A circuit board in a drone's nose needs a cover against dust and hose water. Origin: the board's centre, on its underside; x forward, y left, z up.

The board measures 60 x 150 mm and stands 8 mm above a metal tray. Nineteen sealed plugs stand up from it in two rows, at x = 20 and -20. They are up to 12.9 mm wide, and the rows reach from y = -65 to 65. A 3 mm foam mat, which grips each plug, will be glued under your roof; its lower face should be at z = 13. The tray has M3 threads at x = ±20, y = ±83. A soft foam strip, 1.5 mm thick, runs along your lower edge and should be squeezed by a third.

Other equipment leaves the space from x = -35 to 36. The box carries no load but the foam's push and the tug of a lead. We build 200 a year.

The foam does the sealing, and the box has to hold it evenly. It is a lid 67 x 157 mm outside with 2 mm walls, which leaves 1.5 mm round the board. The roof's underside is at z = 16, so the mat's lower face comes to 13.

The roof has one slot of 14 x 134 mm over each row instead of nineteen holes. The mat closes round each plug, so the plugs' places need not match the box closely.

The walls end 1 mm above the tray. Four ears take the M3 screws, and a 1 mm pad under each stops the squeeze at a third, however hard the screws are driven.

At 200 a year it is printed in PA12 powder, roof down. This needs no mould, and the walls can stand upright without draft.

The part in OpenSCAD (millimetres):

```openscad
// Hub box. In the board's coordinates.

$fn = 96;
eps = 0.01;

SIDES = [1, -1];  // left, right
CLEAR = 3.4;  // M3

PAD_D = 6.2;
STANDOFF_H = 8;
HUB_BOX = [67, 157];
HUB_BOX_SCREWS = [for (x = [-20, 20], s = SIDES) [x, s * 83]];
HUB_BOX_ROOF = 16;
HUB_SLOT = [14, 134];
LIGHT_WALL = 2;
EAR_W = 10;
EAR_T = 4;
PLUG_ROW = 20;

module rounded_rectangle(size, r) {
    hull()
        for (x = SIDES, y = SIDES)
            translate([x * (size[0] / 2 - r), y * (size[1] / 2 - r)])
                circle(r);
}

module ear_plan() {
    r = 3;
    hull() {
        translate([-EAR_W / 2, -6])
            square([EAR_W, 6]);
        for (s = SIDES)
            translate([s * (EAR_W / 2 - r), EAR_W / 2 - r])
                circle(r);
    }
}

// Upright ears on a box's side walls, over a tray at z = 0; their pads stop the foam's squeeze at a third.
module box_ears(screws) {
    for (p = screws)
        translate([p[0], p[1], 0])
            rotate([0, 0, p[1] < 0 ? 180 : 0]) {
                translate([0, 0, 1])
                    linear_extrude(EAR_T)
                        ear_plan();
                cylinder(d = PAD_D, h = 1 + eps);
            }
}

module ear_holes(screws) {
    for (p = screws)
        translate([p[0], p[1], -eps])
            cylinder(d = CLEAR, h = EAR_T + 1 + 2 * eps);
}

module hub_box_plan(inset = 0) {
    rounded_rectangle([HUB_BOX[0] - 2 * inset, HUB_BOX[1] - 2 * inset], 6 - inset);
}

module hub_box() {
    difference() {
        union() {
            difference() {
                translate([0, 0, 1 - STANDOFF_H])
                    linear_extrude(HUB_BOX_ROOF + LIGHT_WALL + STANDOFF_H - 1)
                        hub_box_plan();
                translate([0, 0, 1 - STANDOFF_H - eps])
                    linear_extrude(HUB_BOX_ROOF + STANDOFF_H - 1 + eps)
                        hub_box_plan(LIGHT_WALL);
                for (s = SIDES)
                    translate([s * PLUG_ROW, 0, HUB_BOX_ROOF - eps])
                        linear_extrude(LIGHT_WALL + 2 * eps)
                            rounded_rectangle(HUB_SLOT, 1);
            }
            translate([0, 0, -STANDOFF_H])
                box_ears(HUB_BOX_SCREWS);
        }
        translate([0, 0, -STANDOFF_H])
            ear_holes(HUB_BOX_SCREWS);
    }
}

hub_box();
```
